- Carries the input shaft of a bevel-geared screw jack, in two 15 × 32 × 9 mm ball bearings. 1200 a year.
- Datum: the point where the input shaft's axis crosses the screw's; distances run outwards along the shaft.
- Housing: flat face at 42 mm, bore 40 mm, four M5 threads on a 52 mm circle at 45°.
- Inside, a bevel wheel reaches 31 mm from the screw's axis. The pinion's teeth end at 33 mm, and its hub, at most 24 mm across, runs on to 42 mm.
- The near bearing's inner end lies flush with the shaft's shoulder, at 42 mm. A circlip sets the far bearing's outer end at 70 mm.
- A shaft coupling begins at 97 mm.
- The teeth push sideways with 200 N at 25 mm, at 300 rpm.

Both bearings belong in one piece, so that shaft and pinion go into the housing as a finished unit. The shape is round throughout, so I turn it from 6061-T6, working from both ends, and drill the flange in a jig.

A 39.96 mm spigot starts at 35 mm, clear of wheel and teeth, and enters the housing by 7 mm. An 8 mm flange, 64 mm across, takes the four screws. Beyond it the tube runs on to 70 mm, so the far bearing needs no room inside the housing.

The bearing seats are 31.98 mm, a 0.02 mm press, with 4 mm of wall. Between them a ring 10 mm wide, bored to 27 mm, gives each outer ring a 2.5 mm shoulder. The bearing centres are then 19 mm apart, and the near one carries 200 × 40.5/19 = 426 N.

The near bore stays open inwards, around the pinion's hub.

The part in CadQuery (millimetres):

```python
"""Pinion carrier. Holds the pinion shaft's two bearings; z runs out from the cones' apex."""

import cadquery as cq

SHAFT_PLAY = 0.02
JACK = 84
PINION_BEARING = (15, 32, 9)  # 6002-2RS, ISO 15
SEAT_PRESS = 0.02
CARRIER_SPIGOT, CARRIER_FROM, CARRIER_TO, CARRIER_FLANGE, CARRIER_T, CARRIER_PCD, CARRIER_HOLE = 40, 35, 70, 64, 8, 52, 27
CLEAR = {3: 3.4, 4: 4.5, 5: 5.5, 6: 6.6, 8: 9, 10: 11}

bore, wide = (PINION_BEARING[1] - SEAT_PRESS) / 2, PINION_BEARING[2]
flange = cq.Workplane("XY", origin=(0, 0, JACK / 2)).circle(CARRIER_FLANGE / 2).extrude(CARRIER_T)
carrier = (
    cq.Workplane("XY", origin=(0, 0, CARRIER_FROM))
    .circle(CARRIER_SPIGOT / 2 - SHAFT_PLAY)
    .extrude(CARRIER_TO - CARRIER_FROM)
    .union(flange)
    .faces("<Z")
    .workplane()
    .hole(2 * bore, JACK / 2 + wide - CARRIER_FROM)
    .faces(">Z")
    .workplane()
    .cboreHole(CARRIER_HOLE, 2 * bore, wide)
    .faces(">Z")
    .workplane()
    .polarArray(CARRIER_PCD / 2, 45, 360, 4)
    .hole(CLEAR[5])
    .faces("<Z or >Z")
    .edges()
    .chamfer(0.5)
)

result = carrier
```
